Stiffen the corner where each gantry upright of a router meets the cross member below it. Your datum is the inside corner: upright face vertical, cross member's top horizontal, both 114 mm long.

The upright has M5 clearance holes 21 mm up and 38 mm either side of the middle, with screws entering from outside. The cross member has M5 threads 18 mm out from the upright, also at ±38 mm.

The difficulty is the fixed bed. The gantry slides past it all day, and the bed's edge is only 10 mm from the upright, its underside 9 mm above the cross member. Nothing may touch it, screw heads included.

Take the worst load as 50 N sideways at 181 mm above the corner, all on one upright: 9 N m. Chips and dust get everywhere. Two per machine, 800 a year.

The bed leaves an L-shaped space, so the bracket is an L: one leg up the gap beside the bed, one foot under it. A 6063 extrusion gives that section in long bars, and each bracket is sawn to 108 mm, drilled, tumbled and anodised.

The upright leg is 8 mm thick, which leaves 2 mm to the bed's edge and gives ten turns of M5 thread for the screws from outside. The foot is 5 mm thick. An M5 button head adds 2.75 mm, so 1.25 mm remains under the bed; a cap head, 5 mm high, would strike it.

If the upright tips about its outer edge, 15 mm beyond the corner, 9 N m pulls the foot screws with 9,000 / 33 = 273 N. Over a 10 mm arm that bends the foot with about 6 MPa. Both legs are 30 mm long, with a 2 mm fillet in the corner.

CAD program (CadQuery, mm):

```python
"""Foot bracket."""

import cadquery as cq

SIDES = (-1, 1)
CLEAR = {3: 3.4, 4: 4.5, 5: 5.5, 6: 6.6, 8: 9}
BRACKET_L, BRACKET_H, BRACKET_W, BRACKET_WEB, BRACKET_FOOT = 108, 30, 30, 8, 5
BRACKET_PITCH = 76
BRACKET_SIDE_Z = 21
BRACKET_FOOT_X = 18

BRACKET_SECTION = [(0, 0), (BRACKET_W, 0), (BRACKET_W, BRACKET_FOOT), (BRACKET_WEB, BRACKET_FOOT), (BRACKET_WEB, BRACKET_H), (0, BRACKET_H)]
BRACKET_TAPS = [(s * BRACKET_PITCH / 2, BRACKET_SIDE_Z) for s in SIDES]
BRACKET_HOLES = [(BRACKET_FOOT_X, s * BRACKET_PITCH / 2) for s in SIDES]

taps = cq.Workplane("YZ").pushPoints(BRACKET_TAPS).circle(5 / 2).extrude(BRACKET_WEB)
holes = cq.Workplane("XY").pushPoints(BRACKET_HOLES).circle(CLEAR[5] / 2).extrude(BRACKET_FOOT)

bracket = (
    cq.Workplane("XZ")
    .polyline(BRACKET_SECTION)
    .close()
    .extrude(BRACKET_L / 2, both=True)
    .edges(cq.selectors.NearestToPointSelector((BRACKET_WEB, 0, BRACKET_FOOT)))
    .fillet(2)
    .edges(
        cq.selectors.NearestToPointSelector((BRACKET_W, 0, BRACKET_FOOT))
        + cq.selectors.NearestToPointSelector((BRACKET_WEB, 0, BRACKET_H))
    )
    .fillet(0.5)
    .cut(taps)
    .cut(holes)
)

result = bracket
```
